A racing quadcopter's camera needs a holder that softens crashes and closes the nose around it. The datum is the lens axis on the sloping nose face: y up the face, depths measured behind it.

- Camera: 14 x 14 mm body starting 7.6 mm deep, lens barrel 9.5 mm across, one M2 tapped hole in each side at 10.8 mm depth. It weighs 3.3 g and must not turn.
- Nose shell: a groove from 1.0 to 2.6 mm deep, 20 mm between its bottoms at the foot, narrowing to a peak about 15.5 mm above the lens. The holder slides in from below.
- Below, it meets a level ledge 11.6 mm down the face from the lens. The face leans back 35°.
- The boards behind need cooling air from ahead.
- 150 a year, fitted without glue.

TPU lets one piece be both cushion and fastening. The front plate is 1.9 mm thick for a 1.6 mm groove, so each face is squeezed 0.15 mm. Its upright sides are oversize by as much, and it presses on the ledge too. Under the sloping roof the groove's bottom rises toward the rear, so there only the front of the plate's edge is squeezed.

A ring behind the plate has a 9.2 mm bore that grips the 9.5 mm barrel. It ends 7.6 mm deep, where the camera body stops against it, and a small countersink leads the lens in. Two cheeks, 1.2 mm thick, reach back along the camera's sides to its M2 holes; screws through 2.2 mm eyes keep it from turning.

Above the lens is a gabled air intake 8 mm wide, from 7.2 to 11.4 mm up.

The part is moulded. Everything but the two screw eyes draws along the lens axis, and side pins form those.

The part in CadQuery (millimetres):

```python
"""Camera pod. In the frame of the nose face: z looks where the lens looks, y up the slope. Its rim is squeezed in the nose's groove and onto the ledge below.
The nose shell's sizes, from which the rim is cut, are in the craft's frame: x aft, y to the right, z up."""

import math
import cadquery as cq

PLATE_Z, PLATE_T = 18, 2
DECK = PLATE_Z + PLATE_T
HALF, WALL, PLAY = 11, 1.0, 0.2
NOSE_TILT = 35
HOOD_PEAK, HOOD_END = (-27.6, 42.8), -3.8  # x, z of the peak; x where its ridge meets the roof
HOOD_EAVE = (7, 39.7)  # y, z on the nose face
HOOD_HEEL, HOOD_TOE = (-13, 8.2), (-35, 9.6)  # x, y where the hood's side stands on the roof
ROOF_APEX, ROOF_SLOPE = (18.4, 35.8), 4.8
LIP, POD_GROOVE = 1.0, 1.6  # rim of the nose that holds the pod, and the groove behind it
GRIP = 0.15  # how far each of the pod's seats is squeezed
POD_CHEEK, POD_CHEEK_T, POD_EYE, POD_VENT = 7.6, 1.2, 2.5, (7.2, 11.4, 4)  # vent: foot, tip and half width above the lens
POD_FACE, POD_T = LIP - GRIP, POD_GROOVE + 2 * GRIP
POST = 2
CAMERA_W = 14
CAMERA_FRONT = 7.6
CAMERA_SCREW_AT = 10.8
LENS_D = 9.5
LENS_Z = 29.5


def sin(degrees):
    return math.sin(math.radians(degrees))


def cos(degrees):
    return math.cos(math.radians(degrees))


def tan(degrees):
    return math.tan(math.radians(degrees))


def nose_x(z):
    return HOOD_PEAK[0] - (HOOD_PEAK[1] - z) * tan(NOSE_TILT)


def roof_z(x):
    return ROOF_APEX[1] - (ROOF_APEX[0] - x) * tan(ROOF_SLOPE)


def both_sides(half):
    """A closed outline from its right half."""
    return [*half, *[(-a, b) for a, b in reversed(half) if a]]


def facet(corners, inset):
    """The plane through three corners, looking up, moved in by the inset."""
    a, b, c = [cq.Vector(*corner) for corner in corners]
    normal = (b - a).cross(c - a).normalized()
    if normal.z < 0:
        normal = normal * -1
    return cq.Plane(a - normal * inset, normal=normal)


def meet(a, b, c):
    """The point where three planes meet."""
    u, v, w = a.zDir, b.zDir, c.zDir
    total = v.cross(w) * a.origin.dot(u) + w.cross(u) * b.origin.dot(v) + u.cross(v) * c.origin.dot(w)
    return total * (1 / u.dot(v.cross(w)))


NOSE = cq.Plane((nose_x(LENS_Z), 0, LENS_Z), xDir=(0, -1, 0), normal=(-cos(NOSE_TILT), 0, sin(NOSE_TILT)))


def hood_facets(side, inset):
    peak, end = (HOOD_PEAK[0], 0, HOOD_PEAK[1]), (HOOD_END, 0, roof_z(HOOD_END))
    eave = (nose_x(HOOD_EAVE[1]), side * HOOD_EAVE[0], HOOD_EAVE[1])
    heel, toe = [(x, side * y, roof_z(x)) for x, y in (HOOD_HEEL, HOOD_TOE)]
    return [facet((peak, end, eave), inset), facet((eave, heel, toe), inset)]


def nose_section(inset, depth, foot):
    """The room in the nose at that depth behind its face, in the frame of that face, from the foot up."""
    face = cq.Plane(NOSE.origin - NOSE.zDir * depth, normal=NOSE.zDir)
    roof = facet([(ROOF_APEX[0], 0, ROOF_APEX[1]), *[(HOOD_END, y, roof_z(HOOD_END)) for y in (HALF, -HALF)]], inset)
    top, flank = hood_facets(-1, inset)
    peak = NOSE.toLocalCoords(meet(face, top, cq.Plane.named("XZ")))
    eave = NOSE.toLocalCoords(meet(face, top, flank))
    heel = NOSE.toLocalCoords(meet(face, flank, roof))
    side = HALF - inset
    return both_sides([(side, foot), (side, heel.y), (heel.x, heel.y), (eave.x, eave.y), (0, peak.y)])


bore = LENS_D / 2 - GRIP
ledge = (DECK - GRIP - LENS_Z) / cos(NOSE_TILT)  # y where the ledge meets the nose face
outline = nose_section(WALL - GRIP, POD_FACE, ledge)

pod = cq.Workplane("XY", origin=(0, 0, -POD_FACE)).polyline(outline).close().extrude(-POD_T)
below_ledge = (
    cq.Workplane(cq.Plane((0, ledge, 0), xDir=(1, 0, 0), normal=(0, -cos(NOSE_TILT), -sin(NOSE_TILT))))
    .rect(4 * HALF, 4 * HALF)
    .extrude(HALF)
)
pod = pod.cut(below_ledge)

# ring that grips the lens and stops the camera
ring = cq.Workplane("XY", origin=(0, 0, -POD_FACE)).circle(bore + POD_GROOVE).extrude(POD_FACE - CAMERA_FRONT)
cheek = (
    cq.Workplane("YZ", origin=(CAMERA_W / 2, 0, 0))
    .moveTo(-POD_CHEEK / 2, -POD_FACE)
    .lineTo(-POD_EYE, -CAMERA_SCREW_AT)
    .threePointArc((0, -CAMERA_SCREW_AT - POD_EYE), (POD_EYE, -CAMERA_SCREW_AT))
    .lineTo(POD_CHEEK / 2, -POD_FACE)
    .close()
    .moveTo(0, -CAMERA_SCREW_AT)
    .circle(POST / 2 + PLAY / 2)
    .extrude(POD_CHEEK_T)
)
pod = pod.union(ring).union(cheek).union(cheek.mirror("YZ"))

pod = (
    pod.copyWorkplane(cq.Workplane(cq.Plane((0, 0, -CAMERA_FRONT), xDir=(1, 0, 0), normal=(0, 0, -1))))
    .pushPoints([(0, 0)])
    .cskHole(2 * bore, 2 * (bore + 0.4), 90, depth=CAMERA_FRONT)
)

# intake for the air that cools the boards
vent = (
    cq.Workplane("XY")
    .polyline(both_sides([(POD_VENT[2], POD_VENT[0]), (POD_VENT[2], POD_VENT[1] - 1.8), (0, POD_VENT[1])]))
    .close()
    .extrude(-CAMERA_FRONT)
)

result = pod.cut(vent)
```
